A small gear runs on a fixed axle that stands on a plywood link; please design that axle. Ten are needed a year, two for each device.

From the plate's outer face: the gear starts at 5 mm and is 22 mm long over its two bearings, 10 × 19 × 5, one at each end, with a spacer between their inner rings. The inner rings have to be clamped. The plate is 9 mm thick, possibly a little less, with a 10 mm hole. Behind it is a recess 40 mm wide and 6 mm deep, which a pad covers at one of the two axles; the pad has an 8 mm hole there, in line with the axle, for a key.

The next axle stands 40 mm away along the link. On the other side a strap's edge passes 16 mm from the centre. Tooth forces tilt the axle with 4.2 N m at most. The wood will settle with time, so it must be possible to retighten the joint from behind. Damp air.

Wood is the weak partner, so the foot's width and the clamping force decide the design. The axle is turned from 30 mm hexagon bar in 7075, which leaves a hexagonal foot that a thin spanner can hold. With a flat towards the strap it reaches 15 mm, 1 mm short of the webbing.

A foot 30 mm wide stays seated under 4.2 N m if it is pressed down with 8 × 4.2 / 0.03 = 1.1 kN. An M5 thread from behind, tightened to 2 N m, gives about 2.2 kN, or 3 MPa on the plywood. The screw's head draws on a washer 32 mm wide and 4 mm thick, which lies in the recess. Half may settle before the foot lifts. The pilot is 7 mm long in a 9 mm plate, so the screw still draws when the wood is thin.

The foot is 3 mm high at its root and thins to 2. A 12.5 mm post carries the inner ring at 5 mm. The 9.97 mm journal ends 0.8 mm short of the gear's length, so a nut on the M6 end clamps the rings.

CAD program (CadQuery, mm):

```python
"""Thigh idler axle."""

import math
import cadquery as cq

PLATE_T = 9
GEAR_T = 14
HUB_H = 8
GEAR_L = GEAR_T + HUB_H
AXLE_D = 10
AXLE_DRAW = 2  # the pilot ends short of the washer, so that the screw still draws in thin or settled plywood
AXLE_PILOT_L = PLATE_T - AXLE_DRAW
IDLER_FOOT = (30, 3, 2, 10, 5)
CONE_FROM_D = 16
AXLE_POST_D = 12.5  # it touches a bearing's inner ring only
AXLE_THREAD_L, AXLE_RELIEF_D, AXLE_RELIEF_W = 9, 4.6, 1.5  # M6
AXLE_TAP_L, AXLE_DRILL_L = 12, 13.5
STACK_DRAW = 0.8
GEAR_Z = PLATE_T + 5  # where the gear starts, from the plate's back
THIGH_STAND = GEAR_Z - PLATE_T
CHAMFER = 0.5
RUN = 0.03
SLIP = 0.1
PITCH = {3: 0.5, 4: 0.7, 5: 0.8, 6: 1}


def turned(*outline):
    """A solid of revolution about z from (diameter, z) corners; a third number chamfers that corner."""
    body = (
        cq.Workplane("XZ")
        .polyline([(c[0] / 2, c[1]) for c in outline])
        .close()
        .revolve(360, (0, 0, 0), (0, 1, 0))
    )
    for d, z, size in (c for c in outline if len(c) == 3):
        body = (
            body.edges("%CIRCLE")
            .filter(lambda e: abs(e.radius() - d / 2) < 1e-4 and abs(e.Center().z - z) < 1e-4)
            .chamfer(size)
        )
    return body


def tapped_hole(d, tap_l, drill_l):
    """The room of a blind thread, down from z = 0: the thread at its major diameter, then the tap drill and its point."""
    core = d - PITCH[d]
    return turned((0, 0), (d, 0), (d, -tap_l), (core, -tap_l), (core, -drill_l), (0, -drill_l - 0.3 * core))


def hexagon_bar(flats, outline):
    """An outline turned from hexagon bar, whose flats face +y and -y."""
    bar = (
        cq.Workplane("XY")
        .polygon(6, flats / math.cos(math.radians(30)))
        .extrude(max(abs(c[1]) for c in outline), both=True)
    )
    return turned(*outline).intersect(bar)


def over_corners(flats):
    return flats / math.cos(math.radians(30)) + 1


def axle_outline(stand, foot):
    """The foot stands on the plate at z = 0; the gear runs from z = stand."""
    flats, root, rim, pilot, _ = foot
    journal, end, corners = AXLE_D - RUN, stand + GEAR_L - STACK_DRAW, over_corners(flats)
    return [(0, end + AXLE_THREAD_L), (6, end + AXLE_THREAD_L, 0.7), (6, end + AXLE_RELIEF_W), (AXLE_RELIEF_D, end + AXLE_RELIEF_W), (AXLE_RELIEF_D, end),
            (journal, end, CHAMFER), (journal, stand), (AXLE_POST_D, stand), (AXLE_POST_D, root), (CONE_FROM_D, root),
            (corners, rim), (corners, 0), (pilot - SLIP, 0), (pilot - SLIP, -AXLE_PILOT_L, CHAMFER), (0, -AXLE_PILOT_L)]


stand = THIGH_STAND
foot = IDLER_FOOT

flats, *_, screw = foot
hole = (
    tapped_hole(screw, AXLE_TAP_L, AXLE_DRILL_L)
    .rotate((0, 0, 0), (1, 0, 0), 180)
    .translate((0, 0, -AXLE_PILOT_L))
)

result = hexagon_bar(flats, axle_outline(stand, foot)).cut(hole)
```
